- Threaded port on a welded steel tank for diesel or hydraulic oil. One part for all places; 240 a year.
- Fittings: M27 × 2 to ISO 9974, sealed on the port's face, with 16 mm of thread and a 32 mm hexagon.
- It sits on the outside of a 2.5 mm side wall or a 4 mm floor, and may not stand proud inside.
- The heaviest fitting is a 1.3 kg filter whose weight hangs about 50 mm off the face, on a shaking machine.
- It is joined to the tank for good and must be leak tight at 0.05 bar.
- Fittings are changed in the field with a long spanner.

A thin tank wall holds no thread, so the port needs a collar that can be welded on. S235 matches the tank and welds readily. A small round part like this is turned from bar.

The collar is 45 mm across and 16 mm high, as long as the fitting's thread. It leaves 9 mm of metal round the M27 and a flat face wide enough for the seal. A spigot of 36 mm centres it in the tank's opening. It is 2.5 mm long: flush inside the side wall, and 1.5 mm short of the inside in the floor, so it never forms a dam round the drain.

The shoulder takes a fillet weld all round on the outside, where it can be reached and tested. The thread is tapped after that weld, because the heat would pull it out of round.

The part in build123d (millimetres):

```python
"""Tank boss."""

from build123d import *

THIN = 2.5
LEAD_IN = 0.5  # chamfer on the spigot's end
PORT = 27
PORT_BOSS = 45
PORT_SPIGOT = 36
PORT_H = 16


def turned(*profile):
    """Revolves (radius, z) corners about z; a third number chamfers that corner."""
    points = []
    for before, c, after in zip(profile[-1:] + profile, profile, profile[1:] + profile[:1]):
        here = Vector(c[:2])
        points += [tuple(here + (Vector(p[:2]) - here).normalized() * c[2])[:2] for p in (before, after)] if len(c) > 2 else [c]
    with BuildSketch(Plane.XZ) as half:
        Polygon(*points, align=None)
    revolve(half.sketch, axis=Axis.Z)


with BuildPart() as boss:
    turned((PORT / 2, -THIN), (PORT_SPIGOT / 2, -THIN, LEAD_IN), (PORT_SPIGOT / 2, 0), (PORT_BOSS / 2, 0), (PORT_BOSS / 2, PORT_H, 1), (PORT / 2, PORT_H))

result = boss.part
```
